An 80 litre tank for epoxy resin, 450 mm inside with a 1.5 mm stainless wall, needs a bottom that carries 1,100 N of resin standing 503 mm deep and lets it drain through a G1 pipe nipple (33.25 mm) in the middle. It rests on two parallel steel tubes, 30 mm wide, whose centrelines pass 140 mm to either side of the outlet; each has M6 threads 200 mm fore and aft of the outlet's cross line. Resin and cleaning solvent wet it daily, the vehicle shakes it on rough concrete, and one tank on each of 100 vehicles a year has it.

Since the wet floor should have no hole but the outlet, the fixings go outside the shell. The floor is a 464 mm disc with four 40 mm ears, laser cut in one piece from 3 mm 304 and passivated after welding. The ears' 6.6 mm holes lie 244 mm from the centre, almost 18 mm beyond the shell.

The disc stands 5.5 mm proud of the shell all round, as a ledge for the weld. A 33.5 mm hole takes the nipple, which is welded in flush so that the tank drains.

The resin presses with 6.9 kPa. Across the 250 mm between the tubes a strip of the floor sees 36 MPa; even three times that at the outlet's edge is well under the yield of about 205.

The model, in build123d:

```python
"""Resin tank floor."""

from build123d import *

PLATE = 3
CLEAR = {3: 3.4, 4: 4.5, 5: 5.5, 6: 6.6, 8: 9, 10: 11, 12: 12.5}
G1 = 33.25
RESIN_D = 450
RESIN_FEET = (140, 200)
ADD, CUT = Mode.ADD, Mode.SUBTRACT
UP = (0, 0, 1)
SIDES = (-1, 1)


def facing(spot, way):
    return Plane(origin=spot, z_dir=way).location


def pegs(diameter, spots, way, length, mode=ADD):
    with Locations(*[facing(spot, way) for spot in spots]):
        Cylinder(diameter / 2, length, align=(Align.CENTER, Align.CENTER, Align.MIN), mode=mode)


def holes(diameter, spots, way, depth):
    pegs(diameter, spots, way, depth, CUT)


def disc(diameter, z0, z1, mode=ADD):
    pegs(diameter, [(0, 0, min(z0, z1))], UP, abs(z1 - z0), mode)


bore = RESIN_D
feet = RESIN_FEET

spots = [(a * feet[0], b * feet[1], 0) for a in SIDES for b in SIDES]
with BuildPart() as floor:
    disc(bore + 14, 0, PLATE)
    pegs(40, spots, UP, PLATE)
    holes(CLEAR[6], spots, UP, PLATE)
    disc(G1 + 0.25, 0, PLATE, CUT)

result = floor.part
```
